A servo motor ends in a bare circuit board that reads the shaft's angle. It needs a cover against grease, fingers and loose wires. The motor itself sits inside a sealed robot arm and runs hot.

Datum is the brake's flat back face, z = 0, at least 44 mm square, with the shaft on the axis. On the 44 mm motors four M3 socket heads, 5.5 across and 3 high, stand on this face near its corners, on a 46 mm circle. The board is 35 across, lies at z = 3 to 4 and has parts on top up to z = 9. Two M2.5 screws at x = ±14 hold everything. They run through brass sleeves, 5 across, which stand on the board and end in 7 mm flanges whose undersides are at z = 11.5. The sleeves take the clamping force and should stay in the cover when it is lifted off. The board's plug, 13 wide and reaching z = 9, leaves toward +y. Each arm has six motors, so 12,000 covers a year.

At 12,000 a year a moulded cup is the obvious form. PBT with 30 % glass keeps its shape beside a hot motor.

The cup is 40 mm across, which clears the 35 mm board and stays inside the 44 mm face. It passes the corner screws' heads by 23 - 2.75 - 20 = 0.25 mm, so it can't be made wider. It is 11.5 high, so the sleeves' flanges lie on its roof. Walls and roof are 1.5 mm, and the sides taper slightly so it leaves the mould.

Two bosses hang from the roof, 7 mm across. Their holes narrow from 5 to 4.93 mm, so the pressed-in sleeves stay in place when the cap comes off. The bosses end at z = 7.5, well above the board, and no plastic lies in the screws' clamping path. They hang 1.5 mm lower than the tops of the tallest parts, so parts that stand more than 3 mm above the board must keep 4 mm away from the screws' axes.

A notch in the +y wall, 14.6 wide at the rim and 9.1 high, lets the plug out. It opens to the rim, so the core forms it without a slide, and the cap can be lifted off over a fitted plug.

The part in build123d (millimetres):

```python
"""Encoder cap."""

from build123d import *

MIDDLE = (0, 0)
ENCODER_D = 40
ENCODER_HIGH = 11.5
ENCODER_SCREWS = [(-14, 0), (14, 0)]
NOTCH_HIGH = ENCODER_HIGH - 2.4
LIMITER_D = 5


def point(axis, level, spot):
    """The point at a level along an axis; the spot holds the other two coordinates in the order x, y, z."""
    u, v = spot
    return Vector({"X": (level, u, v), "Y": (u, level, v), "Z": (u, v, level)}[axis])


def rod(axis, spot, d, start, end, end_d=None):
    """A cylinder or cone along an axis."""
    plane = Plane(point(axis, start, spot), z_dir=point(axis, end - start, MIDDLE))
    if end_d is None:
        return Solid.make_cylinder(d / 2, abs(end - start), plane)
    return Solid.make_cone(d / 2, end_d / 2, abs(end - start), plane)


def rim_at(shape, axis, level):
    """The edges that lie in a level."""
    k = "XYZ".index(axis)
    return [e for e in shape.edges() if all(abs(tuple(e @ t)[k] - level) < 1e-4 for t in (0, 0.3, 0.7))]


def eased(solid, radius, axis, *levels):
    return solid.fillet(radius, [e for level in levels for e in rim_at(solid, axis, level)])


def encoder_notch():
    """The way through the cap's wall for the plug."""
    with BuildPart() as notch:
        with BuildSketch(Plane.XZ.offset(-14)):
            Polygon((-7.3, 0), (7.3, 0), (6.8, NOTCH_HIGH), (-6.8, NOTCH_HIGH), align=None)
        extrude(amount=-8)
    return notch.part


wall, top, boss = 1.5, ENCODER_HIGH, ENCODER_HIGH - 4
with BuildPart() as cap:
    add(eased(rod("Z", MIDDLE, ENCODER_D, 0, top, ENCODER_D - 0.5), 2.2, "Z", top))
    add(eased(rod("Z", MIDDLE, ENCODER_D - 2 * wall, 0, top - wall, ENCODER_D - 2 * wall - 0.4), 0.8, "Z", top - wall), mode=Mode.SUBTRACT)
    add([rod("Z", spot, LIMITER_D + 2, boss, top - wall + 0.5, LIMITER_D + 2.2) for spot in ENCODER_SCREWS])
    add([rod("Z", spot, LIMITER_D, boss, top, LIMITER_D - 0.07) for spot in ENCODER_SCREWS], mode=Mode.SUBTRACT)
    add(encoder_notch(), mode=Mode.SUBTRACT)

result = cap.part
```
